Ring round the final stage of an oil-sealed vacuum pump, clamped between two iron plates.

- Datum: shaft axis; y across, z up, mm.
- Rotor Ø49.94 × 19.94, with two sprung vanes of 10 mm stroke. It needs 0.06 end play and, with its journals centred in their bushes, a 0.03 sealing gap at the top. The journals have 0.04 play, so the gap is set on assembly with a 0.05 feeler, which presses the rotor down by 0.02. Sweep at least 25 cm³ a turn.
- Plates: 80 wide, z −43 to 37. Four M6 screws pass through at (±30,−35) and (±30,29). The rear plate has M4 threads at (±33,−23).
- Gas enters from the rear plate, Ø10 at (20,20). It leaves before the top, on the −y side, under a reed 12 wide whose M4 screw is 28 from the outlet.
- The reed must stay under oil. The rear plate's oil trough spans y −19 to 24.
- Oil arrives from the front plate at (−21.5,25.5) through a Ø5.5 poppet needing 12 mm depth, and leaves rearward at (−20,24).
- 70 °C; 3,000 yearly.

The vanes rub this bore all day, so it is cast iron, sand cast round a core, then bored, honed and ground on its faces.

A 10 mm stroke means a 5 mm offset, and the rotor then asks for a 60 mm bore. Over 20 mm of length that sweeps about 28 cm³ a turn. The M6 and M4 holes have clearance, so the ring can shift on a feeler before it is tightened. The M4 heads sink into counterbores, leaving the front face flat.

A 10 mm pocket, 6 mm deep, breaks into the bore as the gas inlet. The outlet is a 6 mm hole at y −10. Its reed seat lies 5 mm below the top, in a trough that continues the plate's, so oil stays over it. The poppet gets a 6.5 mm bore, 12 mm deep, with 4 mm of iron left to the main bore. A 2 mm hole carries the oil on.

The model, in FreeCAD:

```python
"""Second stator."""

from math import radians, tan

import FreeCAD as App
import Part
from FreeCAD import Vector

PITCH = {4: 0.7, 5: 0.8, 6: 1, 8: 1.25, 10: 1, 12: 1.75, 20: 1.5, 48: 2}
CLEAR, COUNTERBORE = {4: 4.5, 5: 5.5, 6: 6.6, 8: 9}, {4: (7.5, 7), 6: (11, 6.5)}
REED_TAP = 7
BORE_D = 60
OFFSET = 5
SECOND_L = 20
STACK_W = 80
STACK_TOP = 37
STACK_BOTTOM = -43
STACK = (STACK_W, STACK_TOP, STACK_BOTTOM)
STACK_SCREWS = [(y, z) for z in (-35, 29) for y in (-30, 30)]
SECOND_SCREWS = [(-33, -23), (33, -23)]
SECOND_IN = (20, 20)
TRANSFER_D = 10
SECOND_POCKET = 6
CHECK_BORE = 6.5
CHECK_DEEP = 12
OUTLET_Y = -10
OUTLET_D = 6
OUTLET_DEEP = 12
REED_SEAT = 32
REED_SCREW_Y = 18
TROUGH_Y = (-19, 24)
SECOND_REEDS = (-2,)
OIL_VALVE = (-21.5, 25.5)
OIL_OUT = (-20, 24)
OIL_OUT_D = 2


def bore(start, way, d, depth):
    return Part.makeCylinder(d / 2, depth, Vector(*start), Vector(*way))


def holes(x, spots, d, depth):
    """Holes along the shaft, from x to x + depth."""
    return [bore((x, y, z), (depth, 0, 0), d, abs(depth)) for y, z in spots]


def tapped(start, way, d, depth):
    """A thread, with its core drilled two pitches further."""
    return [bore(start, way, d, depth), bore(start, way, core_drill(d), depth + 2 * PITCH[d])]


def counterbored(x, spots, d, depth):
    """For socket screws, from x to x + depth."""
    head, sunk = COUNTERBORE[d]
    return holes(x, spots, CLEAR[d], depth) + holes(x, spots, head, sunk if depth > 0 else -sunk)


def core_drill(d):
    return round(d - PITCH[d] + 0.01, 1)


def waisted(length, width, top, bottom, waist, radius, draft):
    """A section that is widest on its parting line."""
    lean = tan(radians(draft))
    half = [(width / 2 - lean * (waist - bottom), bottom), (width / 2, waist), (width / 2 - lean * (top - waist), top)]
    points = [Vector(-length / 2, y, z) for y, z in half + [(-y, z) for y, z in reversed(half)]]
    bar = Part.Face(Part.makePolygon(points + points[:1])).extrude(Vector(length, 0, 0))
    corners = [e for e in bar.Edges if abs(e.CenterOfMass.x) < 0.01 and abs(e.CenterOfMass.z - waist) > 1]
    return bar.makeFillet(radius, corners)


def stack_piece(length, size=STACK):
    return waisted(length, *size, -OFFSET, 5, 1)


def trough(floor, length):
    corner = Vector(-length / 2, TROUGH_Y[0], floor)
    return Part.makeBox(length, TROUGH_Y[1] - TROUGH_Y[0], STACK_TOP - floor, corner)


def stator(length, reeds):
    cuts = holes(-length / 2, [(0, -OFFSET)], BORE_D, length)
    cuts.append(trough(REED_SEAT, length))
    for x in reeds:
        cuts.append(bore((x, OUTLET_Y, REED_SEAT), (0, 0, -1), OUTLET_D, OUTLET_DEEP))
        cuts += tapped((x, REED_SCREW_Y, REED_SEAT), (0, 0, -1), 4, REED_TAP)
    piece = stack_piece(length)
    for tool in cuts:
        piece = piece.cut(tool)
    return piece


face = SECOND_L / 2
piece = stator(SECOND_L, SECOND_REEDS)
cuts = holes(face, [SECOND_IN], TRANSFER_D, -SECOND_POCKET)
cuts += holes(-face, STACK_SCREWS, CLEAR[6], SECOND_L)
cuts += counterbored(-face, SECOND_SCREWS, 4, SECOND_L)
cuts += holes(-face, [OIL_VALVE], CHECK_BORE, CHECK_DEEP)
cuts += holes(-face, [OIL_OUT], OIL_OUT_D, SECOND_L)
for tool in cuts:
    piece = piece.cut(tool)

result = piece.removeSplitter()
Part.show(result)
```
